Two upright walls in the nose of a small drone carry the camera's drum, which is laid into them from above, and this piece keeps it there. Positions are from the middle of the tilt axis. The drum has a radius of 8 mm, and its trunnions, 4 across, lie in slots 4.2 wide that widen to 4.5 at the top, from 9.9 to 11.2 either side. The walls end 8.5 above the axis, level with two screw bosses at 3.5 behind and 13 either side. The drum is turned by hand through 60°, and at the end of its tilt a lug 14 wide strikes upward at 8.5 above and 7.7 behind. Leads leave the back of the drum in the middle, 2.6 above the axis, and swing up and forward as it tilts. A fall mustn't let the drum jump out. One goes into each of 100,000 aircraft a year.

A flat plate across both walls does three jobs: it holds the drum down, stops its lug and lets the leads swing. It is 13 × 31 mm and 1.2 thick, moulded in ABS, and clears the drum by 0.5.

With the plate alone, the drum could jump 0.5 in a fall and strike it. Two prongs, 3.9 wide and 1.0 thick, therefore reach 6.4 down into the slots and end 0.1 above the trunnions. They don't clamp, so the tilt's friction doesn't depend on how hard the screws are driven.

The plate runs back to 9 behind the axis, 1.3 past the place where the lug strikes. A slot 4.5 wide, open to the rear, gives the leads their way, and the lug still lands on both sides of it. Two holes of 1.9 take the screws. Plate and prongs lie in one half of the mould, under a flat face.

CAD program (build123d, mm):

```python
"""Camera keeper, as it lies in the aircraft: the tilt axis runs along y at x = 0, z = 37 (CAMERA_Z), and +x points to the rear."""

import math
from build123d import *

WALL = 1.1
DRAFT = 0.75
CLEAR = 1.9
RING_GAP = 0.8
CAMERA_X = -66
CAMERA_Z = 37
DRUM_R = 8
DRUM_HALF = 9
TRUNNION_D = 4
CRADLE_T = 1.4
KEEPER_Z = 45.5
KEEPER_SCREW = (-62.5, 13)


def lean(height, draft=DRAFT):
    return abs(height) * math.tan(math.radians(draft))


def inset(points, by):
    """A polygon with each side moved inward."""
    pairs = list(zip(points, points[1:] + points[:1]))
    turn = math.copysign(1, sum(a[0] * b[1] - a[1] * b[0] for a, b in pairs))
    normals = [Vector(a[1] - b[1], b[0] - a[0]).normalized() * turn for a, b in pairs]
    moved = [Vector(p) + (m + n) * (by / (1 + m.dot(n))) for p, m, n in zip(points, normals[-1:] + normals, normals)]
    return [(p.X, p.Y) for p in moved]


def flat(points, z):
    with BuildSketch(Plane.XY.offset(z)) as sketch:
        with BuildLine():
            Polyline(points, close=True)
        make_face()
    return sketch.sketch


def prism(points, root, tip, draft=DRAFT):
    """A drafted extrusion that has the given outline at its tip, and grows toward its root."""
    with BuildPart() as body:
        loft([flat(inset(points, -lean(tip - root, draft)), root), flat(points, tip)], ruled=True)
    return body.part


def slab(x0, x1, y0, y1, root, tip, draft=DRAFT):
    return prism([(x0, y0), (x1, y0), (x1, y1), (x0, y1)], root, tip, draft)


CRADLE_Y = DRUM_HALF + RING_GAP

x, y = KEEPER_SCREW[0] - CAMERA_X, KEEPER_SCREW[1]
with BuildPart() as keeper:
    with BuildSketch(Plane.XY.offset(KEEPER_Z)):
        with Locations((2.5, 0)):
            RectangleRounded(13, 2 * y + 5, 2)
        with Locations((DRUM_R, 0)):
            SlotOverall(2 * DRUM_R + 3, 4.5, mode=Mode.SUBTRACT)  # the camera's cable swings here
        with Locations((x, y), (x, -y)):
            Circle(CLEAR / 2, mode=Mode.SUBTRACT)
    extrude(amount=WALL + 0.1)
    for way in (1, -1):  # prongs close the cradles
        add(slab(0.05 - TRUNNION_D / 2, TRUNNION_D / 2 - 0.05, way * (CRADLE_Y + 0.1), way * (CRADLE_Y + CRADLE_T - 0.3), KEEPER_Z, CAMERA_Z + TRUNNION_D / 2 + 0.1, 0.6))

result = keeper.part
```
